- Datum: the line on which 49 key levers rock; y back, z up, x from the instrument's middle.
- Job: seat and guide the levers, anchor their springs, carry boards. 1,000 a year, indoors.
- Levers: x −288.7 to 368.9, pitch 13.7; channels 6.48 inside, web slot 2.4 × 1.87 from y −0.3.
- Keeper strip: 0.91 thick, 3.2 holes, underside z 1.2; slides 1 mm left to lock. Screw 2.2 at x 379, z −6.
- Springs: 5 mm coils, 9.5 N, from y 0.8, z −33.3 towards y 17.7, z −0.9.
- Guide bushings: pockets 3.9 × 1.1, y −137.3 to −130.5, z −11.2.
- Boards on M3 standoffs: y −89, −9; x ±41.1 about −213.4, −49, 115.4, 279.8; also x 375.7, 408.9.
- Base, z −66.2: M4 at x −270, 60, 390, y −113, −30; 8 mm tuning hole at 401.9, −65.
- M4 earth studs, z −55.2: x 340 rear, 391 front.
- Beyond x 383, stay below z −21.

Seats and guides must line up for all 49 levers, so both are cut in one sheet: 1.52 mm steel DC01, laser-cut, folded into a trough and zinc-plated.

The rear wall ends in teeth 5.4 mm wide, which clear the channel by 0.5 mm each side. A 2.2 mm tab on each tooth stands in the lever's slot and leaves 1.6 mm shoulders for the web. A notch 0.8 mm deep in the tab takes the keeper strip. The front wall ends in 4 mm fingers, bent forward for the bushings.

Each spring hooks round a 1.6 mm bridge between a 3 mm and a 9 mm hole. The upper hole is that large because the slanting coil passes through the wall. It leaves 4.7 mm of steel for each key: 4.4 N of forward pull × 29 mm / 1.81 mm³ = 70 MPa.

Past x 383 both walls drop to z −46, under the neighbouring block. Standoffs, nuts and studs clinch into plain holes.

The part in CadQuery (millimetres):

```python
"""Key frame."""

from math import asin, cos
import cadquery as cq

BEND_R = 1.2
BASE_Z = 13
BASE_T = 12
FLOOR = BASE_Z + BASE_T
PRESS_HOLE = 4.2  # for M3 self-clinching nuts and standoffs
FRAME_NUT_HOLE = 5.4
KEYS, PITCH, KEYS_X, KEY_TOP = 49, 13.7, 44, 96
WHITE = 12 * PITCH / 7
KEYS_HALF = 29 * WHITE / 2
KEY_X = [KEYS_X - KEYS_HALF + 1.5 * WHITE + (n - 2) * PITCH for n in range(KEYS)]
LEVER_T = 0.76
CAP_TOP = LEVER_T + 4
PIVOT_Y, PIVOT_Z = 215, KEY_TOP - CAP_TOP
FRONT = -200
STROKE, OVERTRAVEL = 10, 1.5  # to the felt; the room left for it to give
KEY_SIN = STROKE / -FRONT
KEY_COS = cos(asin(KEY_SIN))
BUSH_Y = (-138.5, -130.5)
BUSH_H = 5.6
BUSH_Z = BUSH_Y[0] * KEY_SIN / KEY_COS - OVERTRAVEL - BUSH_H / 2
CAP_PILOT = 1.7
FRAME_T, FRAME_X, COMB_Y, COMB_Z, FINGER_W = 1.52, (-296, 416), -126.5, -20, 4
WALL_Z = -12
TOOTH_W = 5.4
FULCRUM_W = 2.2
FULCRUM_H = 4
ANCHOR_Z = -35
WALL_END = (383, -46)
NOTCH_Z = (1.2, 2.3)
NOTCH_DEPTH = 0.8
POST_X, POST_Z, RETAINER_SCREW = (375, WALL_END[0]), (WALL_Z, -1), (379, -6)
FRAME_SCREWS = [(x, y) for x in (-270, 60, 390) for y in (102, 185)]
BRIDGE = 1.6
ANCHOR_HOLES = (3, 9)
ROOT_Y = 170
ROD_BACK = 35
ROD_Y = ROOT_Y - ROD_BACK
COMB_FOOT = -9
PCB_HOLE_X, PCB_HOLE_Y = (-3 * PITCH, 3 * PITCH), (ROD_Y + COMB_FOOT, 206)
OCTAVE_X = [KEY_X[12 * n] + 5.5 * PITCH for n in range(4)]
OCTAVE = [(x, y) for x in PCB_HOLE_X for y in PCB_HOLE_Y]
GENERATOR = [(x, y) for x in (PITCH / 2, 40) for y in PCB_HOLE_Y]
TRIMMER, TUNING_D = (33, 150), 8  # under the generator board, reached through base and key frame
TUNING = [(KEY_X[-1] + TRIMMER[0], TRIMMER[1])]
STANDOFFS = [(at + x, y) for at, board in [*[(x, OCTAVE) for x in OCTAVE_X], (KEY_X[-1], GENERATOR)] for x, y in board]
STUD_HOLE = 4
EARTHS = [(340, PIVOT_Y, 36), (391, PIVOT_Y + COMB_Y + FRAME_T, 36)]  # frame rear, frame front

low, finger = FLOOR - PIVOT_Z, BUSH_Z - FRAME_T / 2

# the folded sheet
frame = (
    cq.Workplane("YZ", origin=(FRAME_X[0], 0, 0))
    .polyline([
        (BUSH_Y[0] + 1.2, finger),
        (COMB_Y, finger),
        (COMB_Y, low),
        (FRAME_T, low),
        (FRAME_T, FULCRUM_H),
        (0, FULCRUM_H),
        (0, low + FRAME_T),
        (COMB_Y + FRAME_T, low + FRAME_T),
        (COMB_Y + FRAME_T, finger + FRAME_T),
        (BUSH_Y[0] + 1.2, finger + FRAME_T),
    ])
    .close()
    .extrude(FRAME_X[1] - FRAME_X[0])
)
for inside, outside in (
    ((COMB_Y, finger), (COMB_Y + FRAME_T, finger + FRAME_T)),
    ((COMB_Y + FRAME_T, low + FRAME_T), (COMB_Y, low)),
    ((0, low + FRAME_T), (FRAME_T, low)),
):
    for corner, r in ((inside, BEND_R), (outside, BEND_R + FRAME_T)):
        middle = (sum(FRAME_X) / 2, *corner)
        frame = frame.edges(cq.selectors.NearestToPointSelector(middle)).fillet(r)

for y, root, width in ((COMB_Y, COMB_Z, FINGER_W), (0, WALL_Z, TOOTH_W), (0, 0, FULCRUM_W)):  # guide fingers, teeth, tabs
    plane = cq.Workplane("XZ", origin=(0, y, 0))
    waste = (
        plane.polyline([
            (FRAME_X[0], root),
            (WALL_END[0], root),
            WALL_END,
            (FRAME_X[1], WALL_END[1]),
            (FRAME_X[1], FULCRUM_H),
            (FRAME_X[0], FULCRUM_H),
        ])
        .close()
        .extrude(20, both=True)
    )
    kept = plane.pushPoints([(x, 0) for x in KEY_X]).rect(width, -2 * COMB_Z).extrude(20, both=True)
    frame = frame.cut(waste.cut(kept))

# spring anchors
for d, z in zip(ANCHOR_HOLES, (-ANCHOR_HOLES[0] / 2, BRIDGE + ANCHOR_HOLES[1] / 2)):
    frame = frame.cut(
        cq.Workplane("XZ").pushPoints([(x, ANCHOR_Z + z) for x in KEY_X]).circle(d / 2).extrude(-FRAME_T)
    )

# for the retainer
frame = frame.union(
    cq.Workplane("XY", origin=(POST_X[0], 0, POST_Z[0]))
    .box(POST_X[1] - POST_X[0], FRAME_T, POST_Z[1] - POST_Z[0], centered=False)
)
frame = frame.cut(
    cq.Workplane("XZ")
    .pushPoints([(x + FULCRUM_W / 2, sum(NOTCH_Z) / 2) for x in KEY_X])
    .rect(2 * NOTCH_DEPTH, NOTCH_Z[1] - NOTCH_Z[0])
    .extrude(-FRAME_T)
)
frame = frame.cut(cq.Workplane("XZ").pushPoints([RETAINER_SCREW]).circle(CAP_PILOT / 2).extrude(-FRAME_T))

# holes in the floor
for d, places in ((PRESS_HOLE, STANDOFFS), (FRAME_NUT_HOLE, FRAME_SCREWS), (TUNING_D, TUNING)):
    frame = frame.cut(
        cq.Workplane("XY", origin=(0, -PIVOT_Y, low)).pushPoints(places).circle(d / 2).extrude(FRAME_T)
    )

# earth studs
for x, y, z in EARTHS:
    frame = frame.cut(
        cq.Workplane("XZ", origin=(x, y - PIVOT_Y, z - PIVOT_Z))
        .circle(STUD_HOLE / 2)
        .extrude(1.5 * FRAME_T, both=True)
    )

result = frame
```
